The hub of a two-blade folding propeller, 610 mm across. z = 0 is the motor's top face.

- Motor: a 25 mm pad with four M3 threads on an 18 mm circle, 45 degrees off the blades' line; an 8 mm shaft head stands 4 mm up in the centre.
- Blades: 21 g each, root 5.5 mm thick and 20 mm wide with flat flanks, 7 mm pivot hole. They pivot 25 mm from the axis, their undersides at z = 6.
- Thrust washers, 10 x 18 x 1 mm, lie under and over each root.
- A 2 mm strap closes the top at z = 12.55, with an M4 screw at each pivot and 6 mm holes over the motor screws.
- Folded blades must stop at about 120 degrees either way.
- The propeller comes off the motor without being taken apart.
- Speed: 3,550 rpm. Lift: 17 N a blade. Torque: 0.86 N m.
- 400 a year.

Centrifugal force is the largest load. With a blade's mass taken at half the rotor's radius, 0.021 kg x (372 rad/s)² x 0.1525 m = 443 N pulls on each pivot. I mill plate and pivots in one piece from 7075.

Each pivot is a 6.95 mm boss with an M4 thread inside. Even with no help from the strap, 443 N acts 2.95 mm above the boss's wider foot. That is 1.3 N m on 29 mm³, or 45 MPa, a small part of this alloy's strength. The foot, 9.8 mm across and 0.8 mm high, centres the lower washer.

The plate is 5 mm thick and 15 mm wide, with 18 mm pads under the washers. Two 6 mm posts stand 10 mm from the centre, as high as the pivots. A folded blade's flank meets one at 180 - asin(13 / 15) = 120 degrees. The motor screws' heads sit beside the posts, under the strap's holes, so a key reaches them with the blades in place.

CAD program (CadQuery, mm):

```python
"""Blade holder."""

import math
import cadquery as cq


def circle_of(count, radius, start=0):
    """Points evenly round a circle, the first at the angle start."""
    turns = [math.radians(start + 360 * k / count) for k in range(count)]
    return [(radius * math.cos(a), radius * math.sin(a)) for a in turns]


CLEAR = {2: 2.2, 2.2: 2.5, 2.5: 2.8, 2.9: 3.3, 3: 3.4, 4: 4.5}
HOLDER_SCREWS = circle_of(4, 9, 45)
BELL_PAD_D = 25
SHAFT_HEAD_D = 8
HOLDER_W = 15
HOLDER_T = 5
PIVOT_R = 25
PIVOT_D = 7
BLADE_ROOT_T = 5.5
WASHER_BORE, WASHER_D, WASHER_T, JAW_PLAY = 10, 18, 1, 0.05
BLADE_Z = HOLDER_T + WASHER_T
STRAP_Z = BLADE_Z + BLADE_ROOT_T + JAW_PLAY + WASHER_T
FOLD_POST_X, FOLD_POST_D = 10, 6  # a folded blade's flat flank meets a post as high as the jaws

PIVOTS, FOLD_POSTS = circle_of(2, PIVOT_R), circle_of(2, FOLD_POST_X)
PIVOT_STEP = (WASHER_BORE - 0.2, 0.8)  # centres the lower washer

# flat plate, with its hollow corners rounded
holder = (
    cq.Workplane("XY")
    .rect(2 * PIVOT_R, HOLDER_W)
    .extrude(HOLDER_T)
    .moveTo(0, 0)
    .circle(BELL_PAD_D / 2)
    .extrude(HOLDER_T)
    .pushPoints(PIVOTS)
    .circle(WASHER_D / 2)
    .extrude(HOLDER_T)
    .edges("|Z")
    .filter(lambda e: abs(e.Center().y) > 1)
    .fillet(4.5)
)

# shaft head and screw holes
holder = (
    holder.moveTo(0, 0)
    .circle(SHAFT_HEAD_D / 2)
    .cutThruAll()
    .pushPoints(HOLDER_SCREWS)
    .circle(CLEAR[3] / 2)
    .cutThruAll()
)

# fold posts and bored pivots
holder = (
    holder.pushPoints(FOLD_POSTS)
    .circle(FOLD_POST_D / 2)
    .extrude(STRAP_Z)
    .pushPoints(PIVOTS)
    .circle(PIVOT_STEP[0] / 2)
    .extrude(HOLDER_T + PIVOT_STEP[1])
    .pushPoints(PIVOTS)
    .circle((PIVOT_D - JAW_PLAY) / 2)
    .extrude(STRAP_Z)
    .faces(">Z")
    .edges(">Z")
    .chamfer(0.3)
    .pushPoints(PIVOTS)
    .circle(2)
    .cutThruAll()
)

result = holder
```
